Exhaust gas at 630 °C must not touch our gas turbine's exhaust casing. A round liner keeps it off, in two halves that part at shaft level so the upper one can leave with its casing half. Please design one half; we need 24 a year.

Take the struts' centreline on the shaft axis as datum. Three strut shields pass through each half, at 30, 90 and 150 degrees from the split. Each is 597 mm long and 178.6 mm wide, with round ends. The liner is welded to them and has no other hold; they are free to slide outward on their struts.

In front, the casing has a rib with a bore radius of 1,895 mm, whose rear face lies 740 mm ahead of the datum. At the back, a rib of bore radius 1,928 mm reaches from 690 to 750 mm behind it, where the casing ends. Blower air cools the casing, so the liner may run 550 K hotter. It carries only its own weight, 1.5 times over in carriage.

Growth decides the sizes here. The half hangs on the strut shields, so it grows both ways from the struts and outward from the shaft.

It is 10 mm plate of stainless 310, which withstands 630 °C gas. The blank is cut flat, then rolled to a bore radius of 1,900 mm, and only then are its windows cut. Cut before, they would shrink at the bore to 178.8 x 1,900 / 1,905 = 178.3 mm, too narrow for the shields, and the plate would kink at them in the rolls. That needs no mould.

- Front edge: 733 mm ahead of the struts, 7 mm short of the rib. At 550 K it grows 733 x 0.000017 x 550 = 6.9 mm.
- Outside: radius 1,910 mm, which leaves 18 mm to the rear rib. It grows 1,910 x 0.000017 x 550 = 17.9 mm.
- Rear edge: level with the casing's end, 750 mm behind the struts, and free to grow out.

The bore begins 5 mm outside the front rib's, so the front edge doesn't face the gas. The three windows are 0.2 mm longer and wider than the shields, close enough to weld.

The model, in CadQuery:

```python
"""Diffuser half, the upper one. x runs forward along the shaft axis; the struts' centreline, the brief's datum, is at x = -4230."""

import cadquery as cq


def spaced(count):
    """Even clock angles, astride the casing split."""
    return [180 / count + 360 * k / count for k in range(count)]


def span(u0, u1, v0, v1):
    return [(u0, v0), (u1, v0), (u1, v1), (u0, v1)]


PLAY = 0.2
REAR_X = -4980
REAR_BEARING = -4230
DIFFUSER_R = 1900
DIFFUSER_T = 10
FRONT_RIB_X, DIFFUSER_GROWTH = -3490, 7  # the hot diffuser floats on the struts; it grows forward against the front rib
DIFFUSER_ENDS = (FRONT_RIB_X - DIFFUSER_GROWTH, REAR_X)
EXHAUST_STRUTS = spaced(6)
STRUT_LANDS = 166
SHIELD_T = 6
SHIELD = (597, STRUT_LANDS + 2 * (0.3 + SHIELD_T))
STRUT_WINDOW = (SHIELD[0] + PLAY, SHIELD[1] + PLAY)

points = span(*DIFFUSER_ENDS, DIFFUSER_R, DIFFUSER_R + DIFFUSER_T)
liner = cq.Workplane("XY").polyline(points).close().revolve(180, (0, 0, 0), (1, 0, 0))

window = (
    cq.Workplane("XY", origin=(REAR_BEARING, 0, DIFFUSER_R))
    .slot2D(*STRUT_WINDOW)
    .extrude(3 * DIFFUSER_T, both=True)
)
for a in EXHAUST_STRUTS:
    if a < 180:
        liner = liner.cut(window.rotate((0, 0, 0), (1, 0, 0), a - 90))

result = liner
```
